A race quadcopter needs a cover for its electronics and motor leads that survives crashes and lets air through; 1,000 a year. Datum: ground under the craft's centre, x forward, z up, in mm. It is held by M2 screws at (-36, ±12.5, 21.1), on axes rising 17 degrees outward, and at (30, ±13.3, 19.6), rising 30 degrees. Propellers of 38.3 radius turn at (±48.5, ±54), above z = 38. The arms' top faces are at z = 19.5, each about 11 wide and pointing at its propeller axis, with leads 2.4 high on top as far as a cable tie 58 from the centre. A circuit board at z = 25 to 27 has corners that reach y = ±21.8. A camera pivots at x = 41.3, z = 28.8; its 9.5 mm lens looks out 20 to 50 degrees upward, and its side screws need a key from outside. A tail unit closes the rear at x = -41.

Crashes call for a tough plastic, and the deep shape with four legs would thin out in vacuum forming. I mould it in polycarbonate with a 1.3 mm wall.

The body is narrow: at blade height it stays about 4 mm clear of the propeller discs. A board that reaches y = ±21.8 cannot fit inside that, so each side has an arch through which its corner stands out. The arches also let the rotors' draught in.

Four tapered legs cover the leads and end 55 mm out, short of the cable ties. Each has two dished slots. The sloping nose has a window 14.5 x 15 mm for the lens at every tilt.

The core fills the inside and the arches, the gate lies under the hem, and the rear edge leans by 1 degree. The four screw holes and two 4.4 mm key holes point sideways; they are drilled in a jig, so the mould needs no slides for them. The side flares out under each screw head to give it a flat seat.

The part in build123d (millimetres):

```python
"""Canopy."""

import functools
import math
from build123d import *

ROTOR_X, ROTOR_Y = 48.5, 54
ROTORS = {  # side along x, side along y, sense of rotation, angle of the propeller screws
    "rear right": (-1, -1, 1, 206),
    "front right": (1, -1, -1, -23),
    "front left": (1, 1, 1, 35),
    "rear left": (-1, 1, -1, 38),
}
M2_CLEAR = 2.2
CAGE_H, PLATE_T, ARM_T = 15, 1.5, 3
ARM_Z = CAGE_H + PLATE_T
DECK_Z = ARM_Z + ARM_T
WALL, FOOT_Z = 1.3, 12
HULL = [  # x; roof half width, z; crease half width, z; half width at the foot
    (-42, 7.8, 44.7, 9.4, 44.3, 12.5),
    (-15, 7.7, 43.3, 8.9, 42.9, 13.6),
    (0, 5.7, 43.2, 8.6, 42.2, 14.4),
    (18.5, 7.8, 41.6, 9.2, 41.1, 13.6),
    (27, 1.5, 43.0, 10.0, 42.0, 13.2),
    (43, 10.2, 44.5, 11.5, 43.8, 13.0),
    (63, 8.6, 27.0, 9.9, 26.4, 11.0),
]
LEGS = [  # along the arm; foot and top on the open side; top and foot on the closed side; height
    (13, 5.6, 1.5, -6.0, -11.0, 17.5),
    (26, 5.6, 3.8, -6.4, -9.0, 6.5),
    (33, 5.6, 4.0, -5.8, -7.4, 4.1),
    (55, 5.2, 3.6, -4.2, -5.6, 3.9),
]
CANOPY_REAR, CANOPY_HEM, REAR_DRAFT = -40.8, 14.8, 1
CHIN_X, LIP = 46, (62.3, 27.6)
ARCH = [(-25.5, 10), (-25, DECK_Z), (-13.3, DECK_Z), (-13, 35.5), (-9, 39.7), (12, 39.3), (13, 37.5), (13.3, DECK_Z), (25, DECK_Z), (25.5, 10)]
LENS_WINDOW = (44.5, 59, 15, 2.5)  # from x, to x, width, corner radius
LEG_SLOTS_AT, LEG_SLOT_ACROSS = (41, 48.8), 1
LEG_SLOT, LEG_DISH, LEG_DISH_DEEP = (4.6, 1.4), (7, 3.4), 0.4
JOWL_TIP, JOWL_FOOT = (41.4, 12.2, 26), [(32, 13.1), (43, 14.8), (51, 12.1)]  # two facets under each key hole; their foot as (x, y)
REAR_SCREW, FRONT_SCREW = (-36, 12.5, 21.1, 17), (30, 13.3, 19.6, 30)  # x, y, z of the head's seat; rise, so that a driver clears the arm
FLARE_W = 7.2
PIVOT, KEY_HOLE = (41.3, 28.8), 4.4  # (x, z) of the camera's screws, and the hole for the short leg of an ISO 2936 key of 1.5


def arm_angle(sx, sy):
    return math.degrees(math.atan2(sy * ROTOR_Y, sx * ROTOR_X))


ARM_PLACES = [Rot(0, 0, arm_angle(sx, sy)) for sx, sy, *_ in ROTORS.values()]


def hull(wall=0):
    """The faceted body; with a wall, the room inside it, open below and at both ends."""
    with BuildPart(mode=Mode.PRIVATE) as body:
        for k, (x, roof, roof_z, crease, crease_z, foot) in enumerate(HULL):
            drop = wall * (1.25 if k >= len(HULL) - 2 else 1)  # the nose slopes
            half = [(FOOT_Z - wall, foot - wall), (crease_z - drop, crease - 0.85 * wall), (roof_z - drop, roof - 0.6 * wall)]
            with BuildSketch(Plane.YZ.offset(x)):
                Polygon(*[(y, z) for z, y in half], *[(-y, z) for z, y in half[::-1]], align=None)
        loft(ruled=True)
    return body.part


def legs(wall=0):
    """The four covers over the motor leads; with a wall, the channels inside them."""
    along = Vector(ROTOR_X, ROTOR_Y).normalized()
    with BuildPart(mode=Mode.PRIVATE) as leg:
        for k, (s, open_foot, open_top, closed_top, closed_foot, high) in enumerate(LEGS):
            drop = wall * (1.25 if k < 2 else 1)
            past = wall * ((k == len(LEGS) - 1) - (k == 0)) / 4
            with BuildSketch(Plane(along * (s + past) + Vector(0, 0, DECK_Z), (-along.Y, along.X, 0), along)):
                Polygon((closed_foot + 0.75 * wall, -wall), (open_foot - 0.75 * wall, -wall),
                        (open_top - 0.75 * wall, high - drop), (closed_top + 0.75 * wall, high - drop), align=None)
        loft(ruled=True)
    front = [leg.part, leg.part.mirror(Plane.XZ)]
    return front + [one.mirror(Plane.YZ) for one in front]


def leg_slots():
    """Middles of the slots in each leg, on the leg's top."""
    return [place * Pos(s, LEG_SLOT_ACROSS * sx * sy, DECK_Z + LEGS[-1][-1]) for place, (sx, sy, *_) in zip(ARM_PLACES, ROTORS.values()) for s in LEG_SLOTS_AT]


def screw_seat(screw, side, depth=0):
    """The plane under a canopy screw's head, or that far below it; its z points out and its y up."""
    x, y, z, rise = screw
    out = Vector(0, side * math.cos(math.radians(rise)), math.sin(math.radians(rise)))
    return Plane((x, side * y, z), (-side, 0, 0), out).offset(-depth)


CANOPY_SEATS = [screw_seat(screw, side) for screw in (REAR_SCREW, FRONT_SCREW) for side in (-1, 1)]


def flares(wall=0):
    """The canopy's side flares out under each screw head; with a wall, the hollows behind."""
    half = FLARE_W / 2 - wall
    with BuildPart(mode=Mode.PRIVATE) as wedges:
        for seat in CANOPY_SEATS:
            with BuildSketch(seat.offset(-wall)):
                Polygon((-half - 0.6, -12), (half + 0.6, -12), (half - 0.3, 6), (0.3 - half, 6), align=None)
            extrude(amount=-7)
        split(bisect_by=Plane.XY.offset(FOOT_Z - wall))
    return wedges.solids()


def jowls(wall=0):
    """The facets that stand out of the nose's flanks; with a wall, the hollows behind."""
    x, y, z = JOWL_TIP
    with BuildPart(mode=Mode.PRIVATE) as jowl:
        with BuildSketch(Plane.XY.offset(FOOT_Z)) as foot:
            Polygon(*[(a, b - wall) for a, b in JOWL_FOOT[::-1]], (x, y - wall - 2), align=None)
        loft([foot.sketch.face(), Vertex(x, y - wall, z)], ruled=True)
    return [jowl.part, jowl.part.mirror(Plane.XZ)]


@functools.cache
def canopy_skin():
    """The canopy's outside as one solid."""
    with BuildPart(mode=Mode.PRIVATE) as skin:
        add(hull())
        add(legs())
        add(flares())
        add(jowls())
        with BuildSketch(Plane.XZ):  # the rear edge leans by its draft
            lean = 40 * math.tan(math.radians(REAR_DRAFT))
            Polygon((-50, 10), (CANOPY_REAR, 10), (CANOPY_REAR + lean, 50), (-50, 50), align=None)
        extrude(amount=20, both=True, mode=Mode.SUBTRACT)
        with BuildSketch(*leg_slots()):
            SlotOverall(*LEG_DISH)
        extrude(amount=LEG_DISH_DEEP, both=True, mode=Mode.SUBTRACT)
    return skin.part


@functools.cache
def moulded_canopy():
    x0, x1, width, corner = LENS_WINDOW
    with BuildPart(mode=Mode.PRIVATE) as shell:
        add(canopy_skin())
        add(hull(WALL), mode=Mode.SUBTRACT)
        add(flares(WALL), mode=Mode.SUBTRACT)
        add(jowls(WALL), mode=Mode.SUBTRACT)
        add(legs(WALL), mode=Mode.SUBTRACT)
        with BuildSketch(Plane.XZ):
            Polygon(*ARCH[::-1], align=None)  # the board's corners stand out through the arches
        extrude(amount=30, both=True, mode=Mode.SUBTRACT)
        with BuildSketch(Plane.XZ):  # hem and chin
            Polygon((-50, 5), (70, 5), (70, LIP[1] + 6), LIP, (CHIN_X, CANOPY_HEM), (-50, CANOPY_HEM), align=None)
        extrude(amount=20, both=True, mode=Mode.SUBTRACT)
        with BuildSketch(Plane.XY.offset(DECK_Z)):
            with Locations(((x0 + x1) / 2, 0)):
                RectangleRounded(x1 - x0, width, corner)
        extrude(amount=30, mode=Mode.SUBTRACT)
        with BuildSketch(*leg_slots()):
            SlotOverall(*LEG_SLOT)
        extrude(amount=2, both=True, mode=Mode.SUBTRACT)
    return shell.part


with BuildPart() as canopy:
    add(moulded_canopy())
    with BuildSketch(Plane.XZ):
        with Locations(PIVOT):
            Circle(KEY_HOLE / 2)
    extrude(amount=15, both=True, mode=Mode.SUBTRACT)
    with Locations(*CANOPY_SEATS):
        Hole(M2_CLEAR / 2, 2 * WALL)

result = canopy.part
```
